We need the foot of a pedestal that carries a palletizing robot arm.

- Above it stands a steel box column, 320 x 280 mm outside with 6 mm walls and 14 mm corner radii. It is centred on the foot and welded to it.
- Below is a concrete floor with four M20 anchors, at ±200 mm along the column's long side and ±175 mm along its short side, measured from the column's centre.
- The foot may cover 550 x 500 mm of floor.

At worst the arm tips the pedestal with 2,300 N m in any direction and twists it with 1,000 N m. Everything together weighs about 2.4 kN. The hall is dry, and the pedestal is painted as a whole. We build 1,000 a year.

The foot has to pass a tipping moment from the column's corners to four anchors. Flat S235 does that and welds to the column without preparation. It is laser-cut, holes included.

Tipping over a corner is the worst case. The anchors' diagonal is 531 mm, so one anchor pulls 2,300 / 0.531 = 4.3 kN. It stands 59 mm from the column's rounded corner. Taking a strip 118 mm wide and 20 mm thick, the stress is 4,300 x 59 / 7,870 = 32 MPa, low enough for the plate to stay flat on the floor.

At 460 x 410 mm the plate leaves 30 mm from each anchor's centre to the edges, and at least 65 mm round the column for the weld. The 22 mm holes give M20 anchors 2 mm of play for drilling errors in concrete. Corners are rounded to 10 mm. A 120 mm hole in the middle lies inside the column.

CAD program (CadQuery, mm):

```python
"""Floor plate."""

import cadquery as cq

FLOOR_PLATE, FLOOR_PLATE_T = (460, 410), 20
FLOOR_PLATE_R = 10
ANCHORS, ANCHOR_HOLE = (400, 350), 22
FLOOR_VENT = 120  # vents the weldment

result = (
    cq.Workplane("XY")
    .rect(*FLOOR_PLATE)
    .extrude(FLOOR_PLATE_T)
    .edges("|Z")
    .fillet(FLOOR_PLATE_R)
    .faces(">Z")
    .workplane(origin=(0, 0, FLOOR_PLATE_T))
    .rarray(*ANCHORS, 2, 2)
    .hole(ANCHOR_HOLE)
    .faces(">Z")
    .workplane(origin=(0, 0, FLOOR_PLATE_T))
    .hole(FLOOR_VENT)
)
```
